- Ties the two side walls of a robot's sheet-metal hull and carries the track units bolted on outside. 600 a year.
- Datum: the bar's middle. The walls' inner faces stand at ±124.4 mm and carry a coat of paint.
- At each end a spacer's pilot, 8.03 mm in diameter, comes through the wall to ±120.4 mm. It must stay fixed in the bar when the track unit is off.
- An M5 bolt runs through each pilot; its tip reaches ±107.5 mm. It is tightened to 4.5 N m.
- Bending: 290 N a side acts about 41 mm outside the wall, shared by three bars, so 4 N m in each.
- Low mass matters. Dry and dusty inside the hull.

Each end needs a press seat and a thread on one axis, which a lathe makes in one clamping. The bar is 6061-T6 hexagon, 11 mm across flats, light and easy to tap. The flats take a spanner against the bolt's torque.

It is 248.6 mm long, 0.1 mm short at each wall to leave room for the paint. The socket is 8.0 mm wide and 4.5 mm deep, so the 8.03 mm pilot is pressed in by 0.03 mm and still ends 0.6 mm above the floor.

Behind it the M5 thread runs 14 mm deep. The bolt engages 12.3 mm, about 2.5 diameters, and doesn't bottom.

The socket is the thinnest section. There, 4 N m on about 110 mm³ gives 36 MPa, small for this alloy.

CAD program (OpenSCAD, mm):

```openscad
// Cross bar.

$fn = 96;

BREAK = 0.3;  // edge break and lead-in of turned pieces
SHEET = 1;
COVER_PLAY = 0.6;  // a side, between cover and tub: two bends and two coats
DECK_Y = 127;
TUB_Y = DECK_Y - SHEET - COVER_PLAY;
WALL_Y = TUB_Y - SHEET;
PILOT_D = 8;
CROSS_FLATS = 11;
CROSS_END = WALL_Y - 0.1;  // its ends leave room for the tub's coat; the thin walls give what their folds stray
CROSS_SOCKET = 4.5;
CROSS_TAP = 14;
TAP_D = 5;
eps = 0.1;

// A hexagon bar's size across its corners, and the chamfer that takes them down to just inside the flats.
d = CROSS_FLATS / cos(30);
edge = round(10 * ((d - CROSS_FLATS) / 2 + 0.2)) / 10;
socket_floor = CROSS_END - CROSS_SOCKET;


module hexagon(flats) {
    circle(d = flats / cos(30), $fn = 6);
}

// Tapped hole and pilot socket, with its lead-in, in the upper end.
module socket() {
    rotate_extrude()
        polygon([
            [0, socket_floor - CROSS_TAP],
            [TAP_D / 2, socket_floor - CROSS_TAP],
            [TAP_D / 2, socket_floor],
            [PILOT_D / 2, socket_floor],
            [PILOT_D / 2, CROSS_END - BREAK],
            [PILOT_D / 2 + BREAK + eps, CROSS_END + eps],
            [0, CROSS_END + eps]
        ]);
}

// Turned chamfer on the corners of the upper end.
module corner_chamfer() {
    rotate_extrude()
        polygon([
            [d / 2 - edge - eps, CROSS_END + eps],
            [d / 2 + eps, CROSS_END - edge - eps],
            [d / 2 + eps, CROSS_END + eps]
        ]);
}


difference() {
    linear_extrude(height = 2 * CROSS_END, center = true)
        hexagon(CROSS_FLATS);
    for (end = [0, 1])
        mirror([0, 0, end]) {
            socket();
            corner_chamfer();
        }
}
```
